Design the arm that carries one rotor of a 3.5 kg quadcopter and ties the central body to the cage around it. All radii run from the aircraft's centre, in mm.

At the root, two plates clamp the arm from above and below out to radius 84, with M3 bolts at 50, 63 and 76. At the tip, the cage's ring lies underneath, with M3 bolts at 221.5 and 231. The motor stands on top at radius 198. Its base is 31.5 across, with four M3 threads 4.5 deep on a 19 circle, at 45° to the arm. A shaft collar 6.9 across projects 1 below the base.

The rotor lifts up to 17 N and blows down over the arm. A hard landing is worse: it bends the arm with 10 N m at radius 76. Air is -20 to 50 °C. Quantity: 240 a year.

The landing sets the section. At the bolt at radius 76 a 12 x 6 strip keeps 8.8 mm of width beside its 3.2 hole, so Z = 8.8 × 6²/6 = 53 mm³, and 10 N m gives 190 MPa. Carbon-fibre epoxy sheet of 500 MPa carries that. In 4 mm sheet the same strip would see about 430 MPa.

A flat bar routed from 6 mm sheet needs no mould, and its faces are already the seats for plates, motor and ring. It stays 12 wide under most of the blade, to leave the downwash free, and widens to 30 under the motor to support its base. The tapers on both sides of that pad avoid a sudden step, and all outline corners are rounded by 4.

An 8 mm hole clears the turning shaft collar. With 6 mm of arm, M3 x 10 screws reach 4 mm into the motor's threads without touching the bottom.

CAD program (build123d, mm):

```python
"""Arm. x is the radius from the aircraft's centre."""

import math
from build123d import *

CLEAR_3 = 3.2
CAGE_H = 320
ARM_W = 12
ARM_T = 6
ARM_ROOT, MOUNT_R, MOTOR_R, HUB_R, ARM_TIP = 40, 76, 198, 230, 237
ROOT_BOLTS, TIP_BOLTS = (50, 63), (221.5, 231)
PAD_W, MOTOR_PCD, MOTOR_RELIEF = 30, 19, 8


def cos(degrees):
    return math.cos(math.radians(degrees))


def sin(degrees):
    return math.sin(math.radians(degrees))


def drill(points, diameter):
    """Through holes along z, in the open part."""
    with Locations(*points):
        Cylinder(diameter / 2, 2 * CAGE_H, mode=Mode.SUBTRACT)


MOTOR_HOLES = [(MOTOR_PCD / 2 * cos(a), MOTOR_PCD / 2 * sin(a)) for a in range(45, 360, 90)]

half = [(ARM_ROOT, ARM_W / 2), (MOTOR_R - 24, ARM_W / 2), (MOTOR_R - 14, PAD_W / 2), (MOTOR_R + 10, PAD_W / 2), (HUB_R, ARM_W / 2), (ARM_TIP, ARM_W / 2)]
with BuildPart() as arm:
    with BuildSketch() as plan:
        Polygon(*[(x, -y) for x, y in half], *reversed(half), align=None)
        fillet(plan.vertices(), 4)
    extrude(amount=ARM_T)
    drill([(r, 0) for r in (*ROOT_BOLTS, MOUNT_R, *TIP_BOLTS)], CLEAR_3)
    drill([(MOTOR_R + x, y) for x, y in MOTOR_HOLES], CLEAR_3)
    drill([(MOTOR_R, 0)], MOTOR_RELIEF)

result = arm.part
```
